- Joins the handle of a folding doll stroller to its front leg: the leg is fixed, the handle swings.
- Datum: the handle's pivot, a 4 mm rivet across the stroller. "Up" means along the open handle.
- Handle: 11 mm tube. It turns 179°, and must stop when parallel to the leg. Its plugged lower end sweeps a radius of 8.8 mm.
- Leg: 11 mm tube, parallel to the open handle, with its axis 16.5 mm below the pivot. It ends 28 mm up from the datum and has a 4 mm rivet directly below the pivot.
- Safety latch: if the main lock opens, its fin lands 24 mm up from the datum on a face 24.5 mm below the pivot, with about 50 N plus shock.
- A child may pull the handle lengthwise with 90 N.
- 200,000 a year, for indoor and pavement use.

One PP moulding, 16 mm wide, does all three jobs: socket, fork and stop. It is moulded on its side, with one slide for the leg's socket and one for the handle's channel.

The socket is 35.5 mm deep. Its draft opens the bore from 11.3 to about 12 mm, too loose for an 11 mm leg, so four undrafted ribs stand 0.03 mm into the tube's surface and are crushed as it goes in. A sleeve of 7.5 mm radius surrounds the leg and forms the channel's floor, 9 mm from the pivot, just clear of the handle's sweep.

The handle runs between two cheeks, about 2.1 mm thick at the pivot. A 90 N pull bears on them with 90/(2 × 2.1 × 4) = 5.4 MPa. The 2.5 mm end wall has a half-round cradle, about 30 mm from the pivot, that stops the handle at straight. The flat underside receives the fin.

The part in FreeCAD (millimetres):

```python
"""Knee bracket. The origin is the handle's pivot; up the open handle is -x, and the leg lies below, toward -y."""

import math

import FreeCAD as App
import Part
from FreeCAD import Vector

TUBE = 11
TUBE_R = TUBE / 2
HOLE = 4.3
DRAFT = 0.6
CRUSH_W, CRUSH = 1.2, 0.03  # ribs in a socket, and how far they stand into the bare tube
BORE, FORK, BRACKET = 11.3, 11.4, 16  # round a fixed tube, round a swinging one, and over the cheeks
OFFSET = 16.5  # of the front leg under the handle tube
LEG_TOP = 28
KNEE_BACK, KNEE_FRONT, KNEE_TOP, KNEE_STOP = 31, 7, 7.5, 2.5
SLEEVE_R = 7.5
PIVOTS = [(0, 0), (0, -OFFSET)]

X = Vector(1, 0, 0)
Z = Vector(0, 0, 1)


def socket(x, y=0):
    """Room for a tube, from its floor at x toward +x."""
    depth = 70
    mouth_r = BORE / 2 + depth * math.tan(math.radians(DRAFT))
    return Part.makeCone(BORE / 2, mouth_r, depth, Vector(x, y, 0), X)


def ribbed_socket(x, mouth, y=0):
    """The same, less four ribs with a lead-in, which the tube crushes as it is pressed in."""
    start = Vector(x, y, 0)
    rib = Part.makeBox(mouth - x, 2, CRUSH_W, Vector(x, y + TUBE_R - 1, -CRUSH_W / 2))
    ribs = Part.makeCompound([rib.rotated(start, X, angle) for angle in (45, 135, 225, 315)])
    bare_tube = Part.makeCylinder(TUBE_R - CRUSH, mouth - x, start, X)
    lead_in_r = TUBE_R - 0.1
    lead_in = Part.makeCone(
        lead_in_r, lead_in_r + 3 * math.tan(math.radians(20)), 3, Vector(mouth - 3, y, 0), X
    )
    return socket(x, y).cut(ribs.cut(bare_tube).cut(lead_in))


def fork(x0, x1, y, way):
    """Room between two cheeks from x0 to x1, with its floor at y, open toward +y or -y."""
    depth = 50
    spread = depth * math.tan(math.radians(DRAFT))

    def section(y, grow):
        a, b, c = x0 - grow, x1 + grow, FORK / 2 + grow
        return Part.makePolygon(
            [Vector(a, y, -c), Vector(b, y, -c), Vector(b, y, c), Vector(a, y, c), Vector(a, y, -c)]
        )

    return Part.makeLoft([section(y, 0), section(y + way * depth, spread)], True, True)


def sleeve_fork(x0, x1, y, way):
    """The same, with a floor that follows the sleeve round a tube at y."""
    sleeve = Part.makeCylinder(SLEEVE_R, 120, Vector(x0 - 60, y, 0), X)
    return fork(x0, x1, y, way).cut(sleeve)


def collars():
    """The rings that stand round the rivets' heads."""
    rings = []
    for x, y in PIVOTS:
        base = Vector(x, y, BRACKET / 2)
        rings.append(Part.makeCylinder(5.3, 0.6, base).cut(Part.makeCylinder(4.3, 0.6, base)))
    return rings


def knee_socket():
    return ribbed_socket(-LEG_TOP - 0.5, KNEE_FRONT, -OFFSET)


def knee_fork():
    """The handle's channel; a cradle in the end wall stops the knee at straight."""
    # the lower half of a cylinder, under the floor of the opening in the end wall
    cradle = Part.makeCylinder(FORK / 2, KNEE_STOP + 1, Vector(-KNEE_BACK - 1, 0, 0), X, 180)
    return (
        sleeve_fork(KNEE_STOP - KNEE_BACK, KNEE_FRONT + 1, -OFFSET, 1)
        .fuse(fork(-KNEE_BACK - 1, -LEG_TOP, 0, 1))
        .fuse(cradle)
        .removeSplitter()
    )


def drafted_half():
    """The upper half of the block, drafted from the middle plane, with rounded corners."""
    thickness = BRACKET / 2
    inset = thickness * math.tan(math.radians(1))
    back, front = -KNEE_BACK, KNEE_FRONT
    bottom, top = KNEE_TOP - height, KNEE_TOP

    # the wedge narrows along its y, which is then turned up to z
    half = Part.makeWedge(
        back, 0, -top, -top + inset, back + inset,
        front, thickness, -bottom, -bottom - inset, front - inset,
    ).rotated(Vector(0, 0, 0), X, 90)

    corners = [
        (front - 3, top - 3, 3, 0),
        (back + 1.2, top - 1.2, 1.2, 90),
        (back + 1.2, bottom + 1.2, 1.2, 180),
        (front - 3, bottom + 3, 3, 270),
    ]
    for x, y, radius, angle in corners:
        centre = Vector(x, y, 0)
        square = Part.makeBox(2 * radius, 2 * radius, thickness, centre)
        rounded = Part.makeCone(radius, radius - inset, thickness, centre, Z, 90)
        half = half.cut(square.rotated(centre, Z, angle)).fuse(rounded.rotated(centre, Z, angle))
    half = half.removeSplitter()

    rim = [edge for edge in half.Edges if edge.BoundBox.ZMin > thickness - 0.1]
    return half.makeFillet(0.6, rim)


height = KNEE_TOP + OFFSET + BRACKET / 2

rivet_holes = [
    Part.makeCylinder(HOLE / 2, 2 * BRACKET, Vector(x, y, -BRACKET)) for x, y in PIVOTS
]

half = drafted_half().multiFuse(collars()).removeSplitter()

result = half.fuse(half.mirror(Vector(0, 0, 0), Z)).removeSplitter()
result = result.cut(knee_socket()).cut(knee_fork())
for hole in rivet_holes:
    result = result.cut(hole)
result = result.removeSplitter()

Part.show(result)
```
